An oven door hangs on brackets screwed to a front wall of 1 mm sheet. Behind each bracket a reinforcement must lead the load into the cabinet's corner. One design serves the lower and, turned over, the upper corner. Datum: the inner corner where side wall, front wall and floor (or top) meet, in mm.
- Bracket screws: two M6 through the front wall, 12 and 40 from the side wall, 29.5 from the floor or top. They are turned from outside, with no access behind.
- Lower corner: an M6 foot screw comes up 29 from the side wall and 29 from the front wall, with about 125 N on the foot.
- The door weighs about 8 kg. The lower bracket carries it on a pivot 43 in front of the wall; the upper one is pulled forward with 40 N.
- Room: 54 along the front, 47 deep, 48 high.
- 4,000 a year.

The door's weight acts 43 mm in front of the wall, so it arrives as a moment of 8 × 9.81 × 43 = 3,400 N·mm. A 1 mm wall should not take that alone. I use an angle of 4 mm S235, laser-cut and bent, 52 long with legs of 45. It is welded to the front, to the side and to the floor or top, so the moment ends up in the planes of three walls.

The weakest section runs through the two bracket holes, where 52 − 2 × 8.7 = 34.6 mm is left. If the whole moment bent the leg there, it would see 3,400 / (34.6 × 4² / 6) = 37 MPa, against a yield of 235.

All three holes are 8.7 mm for pressed-in M6 nuts, since no spanner reaches behind the wall. The bracket holes lie symmetrically along the angle, so the same piece turned over fits the upper corner. There its foot hole stays empty, which costs less than a second part.

CAD program (OpenSCAD, mm):

```openscad
// Hinge plate. An angle welded to front, side and floor or roof: it leads the door's moment into their planes, and the lower one takes a foot.
// Drawn as the lower one. The origin lies where front wall and floor meet, at the middle of the angle's length: 26 from the side wall, which is at -x.

$fn = 96;

HEIGHT = 430;
FOOT_H = 32;
FOOT_INSET = 30;
MID_Z = FOOT_H + HEIGHT / 2;
SKIN = 1;
CLINCH_HOLE = 8.7;  // for M6 clinch nuts
CORNER = 45;  // the plates in the corners that take feet and hinges
CORNER_T = 4;
DOOR_H = 406;
PIVOT_X = 22;
HINGE_FROM = -21;
HINGE_TO = 31;
HINGE_PLAY = 0.5;
HINGE_W = HINGE_TO - HINGE_FROM;
HINGE_X = PIVOT_X + (HINGE_FROM + HINGE_TO) / 2;
HINGE_SCREWS = 28;
HINGE_SCREW_UP = 20;
HINGE_Z = MID_Z - (DOOR_H / 2 + 1 + HINGE_PLAY);  // inner face of the lower leaf; a shim fills the play below
HINGE_HOLES = [for (s = [-1, 1]) [HINGE_X + s * HINGE_SCREWS / 2, HINGE_Z + HINGE_SCREW_UP]];
eps = 0.01;

function arc(c, r, from, to) =
    let (n = ceil($fn / 4))
    [for (i = [0 : n]) let (a = from + (to - from) * i / n) c + r * [cos(a), sin(a)]];

// Section of sheet folded to a right angle: its outer corner is at the origin, r is the inside radius.
module bent(size, t, r) {
    c = [-(r + t), r + t];
    polygon(concat(
        [[-size, 0]],
        arc(c, r + t, -90, 0),
        [[0, size], [-t, size]],
        arc(c, r, 0, -90),
        [[-size, t]]
    ));
}

module angle() {
    difference() {
        rotate([90, 0, 90])
            linear_extrude(HINGE_W, center = true)
                bent(CORNER, CORNER_T, CORNER_T);

        translate([FOOT_INSET - HINGE_X, SKIN - FOOT_INSET, -eps])
            cylinder(d = CLINCH_HOLE, h = CORNER_T + 2 * eps);

        for (p = HINGE_HOLES)
            translate([p.x - HINGE_X, eps, p.y - FOOT_H - SKIN])
                rotate([90, 0, 0])
                    cylinder(d = CLINCH_HOLE, h = CORNER_T + 2 * eps);
    }
}

angle();
```
